A camera head on a small drone is tilted through 90°, from level to straight down, by a servo's pinion, and needs a left side that closes it and takes that drive. Measured from the pivot axis at the head's middle, in mm, the head's cup ends at x 6.4 with a 9.3 outer radius behind, a square front 11 ahead and 1.1 walls; the cheek beside it stands at x 9.7 and has a 3.2 wide bearing seat from x 9.7 to 11.8. The pinion has 22 teeth of module 0.5 between x 7.2 and 8.5, and its axis lies 14.25 behind the pivot, 7° below horizontal when the camera is level. It can push with 1.3 N. We need 200,000 a year.

The centre distance fixes the wheel: 2 x 14.25 / 0.5 - 22 = 35 teeth. Only 90° of it works, or 8.75 tooth pitches, so I mould a sector of 13 teeth and keep some spare at each end.

Moulding the teeth in one with the side plate saves a gear and its fastening. ABS is enough: 1.3 N on a tooth of module 0.5, in mesh over 1.3 mm, bends it at about 1.3 / (0.5 x 1.3 x 0.37) = 5.4 MPa. The teeth are 2.2 mm wide, so even at the end of the head's side play more than 1.1 mm of the pinion's 1.3 mm stays in mesh. Backlash of 0.15 mm lets the camera rock by 1°.

A 3 mm trunnion reaches x 11.7, and a boss round it ends 0.2 mm from the cheek.

Inside, a pocket 1.1 mm deep leaves a 1.1 mm wall and about 1.2 mm of rim under the teeth, which limits sink marks. The trunnion with its boss and the lower front corner stay solid, 2 to 3 mm thick, and can still sink a little. Two tabs locate the plate up and down in the cup, but not fore and aft. While the glue sets, a flat stop must hold its front flush with the cup's, so that the trunnions line up.

CAD program (build123d, mm):

```python
"""Camera side."""

import functools
import math
from build123d import *

SMALL_WALL = 1.1  # camera head
HEAD_X, HEAD_R, HEAD_FLAT_X, HEAD_BEVEL, HEAD_FRONT = 8.6, 9.3, 6.4, 2, 11
HUB_BOSS_D, HUB_BOSS_X = 5.4, 9.5
TRUNNION_D = 3
TRUNNION_X = 11.7
SIDE_POCKET_R = 6.9
MODULE = 0.5
SECTOR_TEETH = 35
SECTOR_CUT = 13
BACKLASH = 0.15
MESH_ANGLE = -7


def polar(radius, degrees):
    return radius * math.cos(math.radians(degrees)), radius * math.sin(math.radians(degrees))


def level(z):
    return Plane.XY.offset(z)


def block(x, y, z, draft=0):
    """A block between two values on each axis. With draft it narrows from z[0] toward z[1]."""
    with BuildPart() as part:
        with BuildSketch(level(z[0])):
            with Locations((sum(x) / 2, sum(y) / 2)):
                Rectangle(abs(x[1] - x[0]), abs(y[1] - y[0]))
        extrude(amount=z[1] - z[0], taper=draft)
    return part.part


def turned(profile):
    """A solid of revolution about z through (radius, z) points."""
    with BuildPart() as part:
        with BuildSketch(Plane.XZ):
            with BuildLine():
                Polyline(*profile, close=True)
            make_face()
        revolve(axis=Axis.Z)
    return part.part


def head_profile(radius, front):
    """The head from the side: square in front, round about the pivot behind."""
    with BuildSketch() as profile:
        with BuildLine():
            Polyline((0, radius), (-front, radius), (-front, -radius), (0, -radius))
            ThreePointArc((0, -radius), (radius, 0), (0, radius))
        make_face()
    return profile.sketch


def head_body(stations):
    with BuildPart() as part:
        for x, radius, front in stations:
            with BuildSketch(Plane.YZ.offset(x)):
                add(head_profile(radius, front))
        loft(ruled=True)
    return part.part


def trunnion(side):
    pin, boss = TRUNNION_D / 2, HUB_BOSS_D / 2
    return Rot(0, 90 * side, 0) * turned([(0, HEAD_X - 0.1), (boss, HEAD_X - 0.1), (boss, HUB_BOSS_X - 0.2), (boss - 0.2, HUB_BOSS_X), (pin, HUB_BOSS_X),
                                          (pin, TRUNNION_X - 0.3), (pin - 0.3, TRUNNION_X), (0, TRUNNION_X)])


def gear_tooth(teeth):
    """One involute tooth of 20 degrees on the x axis, reaching into its wheel."""
    pitch = MODULE * teeth / 2
    base, root, tip = pitch * math.cos(math.radians(20)), pitch - 1.25 * MODULE, pitch + MODULE
    involute = lambda r: math.sqrt((r / base) ** 2 - 1) - math.acos(base / r)
    half = lambda r: math.degrees((math.pi * MODULE - BACKLASH) / (4 * pitch) + involute(pitch) - involute(r))
    with BuildSketch() as tooth:
        with BuildLine():
            for side in (1, -1):
                ThreePointArc(*[polar(r, side * half(r)) for r in (base + 0.02, pitch, tip)])
            Line(polar(tip, half(tip)), polar(tip, -half(tip)))
            Polyline(*[polar(r, side * half(base + 0.02)) for r, side in ((base + 0.02, 1), (root - 0.2, 1), (root - 0.2, -1), (base + 0.02, -1))])
        make_face()
    return tooth.sketch


def fan(radius, start, end):
    with BuildSketch() as sector:
        with BuildLine():
            arc = CenterArc((0, 0), radius, start, end - start)
            Polyline(arc @ 1, (0, 0), arc @ 0)
        make_face()
    return sector.sketch


@functools.cache
def make_camera_side():
    """Closes the housing, and carries the toothed sector of the tilt drive."""
    pitch_angle = 360 / SECTOR_TEETH
    first = MESH_ANGLE + 2 * pitch_angle
    span = (first - (SECTOR_CUT + 0.7) * pitch_angle, first + 0.7 * pitch_angle)
    with BuildPart() as side:
        add(head_body([(HEAD_FLAT_X, HEAD_R, HEAD_FRONT), (HEAD_X, HEAD_R - HEAD_BEVEL, HEAD_FRONT)]))
        with BuildSketch(Plane.YZ.offset(HEAD_FLAT_X)):
            add(fan(HEAD_R + 4, *span))
        extrude(amount=HEAD_X - HEAD_FLAT_X, mode=Mode.SUBTRACT)
        with BuildSketch(Plane.YZ.offset(HEAD_FLAT_X)):
            add(fan(MODULE * (SECTOR_TEETH / 2 - 1.25), *span))
            with PolarLocations(0, SECTOR_CUT, start_angle=first, angular_range=-SECTOR_CUT * pitch_angle):
                add(gear_tooth(SECTOR_TEETH))
        extrude(amount=HEAD_X - HEAD_FLAT_X)
        with BuildSketch(Plane.YZ.offset(HEAD_FLAT_X)):
            Circle(SIDE_POCKET_R)
            with Locations((0, SIDE_POCKET_R)):
                Rectangle(HEAD_FRONT - SMALL_WALL, SIDE_POCKET_R + 4.5, align=(Align.MAX, Align.MAX))
        extrude(amount=HEAD_X - HEAD_FLAT_X - SMALL_WALL, mode=Mode.SUBTRACT)
        add(trunnion(1))
        inner = HEAD_R - SMALL_WALL - 0.08
        for y, z in (((-9, -1), (inner - SMALL_WALL, inner)), ((-9.3, -7.8), (-inner, SMALL_WALL - inner))):  # locating tabs
            add(block((HEAD_FLAT_X - 1.2, HEAD_FLAT_X + 0.1), y, z))
    return side.part


result = make_camera_side()
```
